The emergency stop of a cleaning robot must be easy to hit but shouldn't stick far out of the console. It therefore stands in a sunken well, and so does the main switch. Measure up from the steel shelf under the console.

- The panel's underside is 32 mm up and its top 36 mm. Its hole is 56 mm across, and the cup is bonded beneath it.
- The switch is a standard 22 mm type. Its 40 mm head stands 39 mm above its seat and should end 5 to 12 mm above the panel.
- Fingers need at least 7 mm round the head to twist it free.
- A ring nut, 29 mm across and 6 mm thick, holds the switch from below. It may pass into a 34 mm hole in the shelf.
- A hard slap puts 200 N on the button.
- Spilled water mustn't pass beside the switch.
- 800 a year.

A slap on the button should go into the steel, not into the panel's bond. So the cup stands on the shelf with a ring foot and reaches up to the panel. At 800 a year, one small injection tool in ABS pays, and ABS bonds well.

The switch's seat is 6 mm up, which puts the head 45 mm up and 9 mm above the panel. The floor is 3 mm thick and leaves 3 mm below it, so the nut dips through the shelf's hole.

Inside, the cup is 56 mm wide at its mouth, which gives fingers 8 mm round the head. It narrows by 0.7 mm in radius toward the floor, as draft. A 68 mm flange gives the bond its area and closes the joint to water.

At 200 N the floor bends between switch and foot with about 18 MPa, which ABS carries. The plastic enters at the middle of the floor; drilling the 22.5 mm hole removes that mark.

The model, in FreeCAD:

```python
"""Switch cup. Bonded under the panel, it closes a switch's well and stands on the steel shelf. Its hole is for a 22 mm switch, IEC 60947-5-1"""

import math
import FreeCAD as App
import Part
from FreeCAD import Vector

TOP_Z = 633


def outline(corners):
    """A face from corners (x, z) or (x, z, radius), on the XZ plane. The last corner is sharp."""
    points = [Vector(c[0], 0, c[1]) for c in corners]
    edges = []
    last = points[-1]
    for i, (x, z, *radius) in enumerate(corners):
        p = points[i]
        if radius:
            r = radius[0]
            a = (points[i - 1] - p).normalize()
            b = (points[(i + 1) % len(points)] - p).normalize()
            half = a.getAngle(b) / 2
            start = p + a * (r / math.tan(half))
            end = p + b * (r / math.tan(half))
            middle = p + (a + b).normalize() * (r / math.sin(half) - r)
            edges.append(Part.LineSegment(last, start).toShape())
            edges.append(Part.Arc(start, middle, end).toShape())
            last = end
        else:
            edges.append(Part.LineSegment(last, p).toShape())
            last = p
    return Part.Face(Part.Wire(edges))


UP = Vector(0, 0, 1)


def turned(profile):
    """A solid of revolution about z from (radius, z) corners."""
    return outline(profile).revolve(Vector(0, 0, 0), UP, 360)


CONSOLE_Z = 597
PANEL_T = 4

WELL_D = 56
CUP_FLOOR, CUP_FOOT, CUP_H, CUP_R, SWITCH_HOLE = 6, 3, TOP_Z - PANEL_T - CONSOLE_Z, WELL_D / 2, 22.5
CUP_INSIDE = [(CUP_R, CUP_H), (CUP_R - 0.7, CUP_FLOOR, 2), (0, CUP_FLOOR)]
SWITCH_CUP = [(0, CUP_FOOT), (CUP_R - 0.8, CUP_FOOT), (CUP_R - 0.6, 0), (CUP_R + 1.6, 0), (CUP_R + 2.4, CUP_H - 2.5, 1), (CUP_R + 5.9, CUP_H - 2.5), (CUP_R + 6, CUP_H), *CUP_INSIDE]

cup = turned(SWITCH_CUP)
cup = cup.cut(Part.makeCylinder(SWITCH_HOLE / 2, CUP_FLOOR))

result = cup
Part.show(result)
```
